Needed: the sliding rod of an electric cylinder, 3,000 a year. It pushes 375 N, or 560 N at stall, over 50 mm at 220 mm/s, in dry dust.

Positions count forwards from the rod's rear face, which butts on a ball nut.

- Rear: an M20 x 1 female thread, 10 mm deep, in the piston.
- Bush, 20.06 mm bore: at 62 to 82 mm with the rod in, 12 to 32 mm with it out.
- Wiper lip for a 20 mm rod: up to 92.7 mm with the rod in.
- Inside, a turning screw's support ring of 16.7 mm diameter: at 61.8 to 69.2 mm with the rod in, 11.8 to 19.2 mm with it out.
- Front: a rod end with an M18 x 1 male thread that reaches 20 mm in.
- Side load: 71 N, 128 mm from the rear face, with the rod out. Bush and piston guide carry it; the guide's middle is 20 mm behind the rear face.

The screw reaches far into the rod, so a tube is the natural stock: stainless 304, 20 mm outside and 17 mm inside. The support ring has 0.15 mm of room all round.

A length of 95 mm puts the front joint 2.3 mm beyond the wiper's lip when the rod is in. The rear thread is 12 mm long and ends where the bush begins when the rod is out. Bush and lip therefore touch only the ground surface between. In front, the M18 x 1 thread runs 22 mm deep and starts 3.8 mm ahead of the ring's foremost place.

The rear thread's root is the weakest section, 18.8 mm outside. The guide takes 71 x 106 / 42 = 179 N, which bends the rod at the thread's end with 5.7 N m, or 27 MPa. Stall force adds 11 MPa. Both are small for this steel.

Tube is turned and threaded from both ends, then ground.

CAD program (CadQuery, mm):

```python
"""Rod."""

import cadquery as cq

BREAK = 0.3
NUT_LONG = 30
NUT_NOSE = 10
PISTON_X = 23
ROD_D, ROD_BORE, ROD_FRONT_X = 20, 17, 158
ROD_X = PISTON_X + NUT_LONG + NUT_NOSE
ROD_END_M = 18
ROD_END_IN = 20

ROD_LONG, ROD_END_TAP = ROD_FRONT_X - ROD_X, ROD_END_IN + 2

result = (
    cq.Workplane("XY")
    .circle(ROD_D / 2)
    .circle(ROD_BORE / 2)
    .extrude(ROD_LONG)
    .faces(">Z")
    .workplane(origin=(0, 0, ROD_LONG))
    .hole(ROD_END_M, ROD_END_TAP)
    .faces("<Z")
    .edges(cq.selectors.RadiusNthSelector(0))
    .chamfer(BREAK)
    .faces("<Z")
    .edges(cq.selectors.RadiusNthSelector(-1))
    .chamfer(0.7)
    .faces(">Z")
    .edges(cq.selectors.RadiusNthSelector(-1))
    .chamfer(BREAK)
)
```
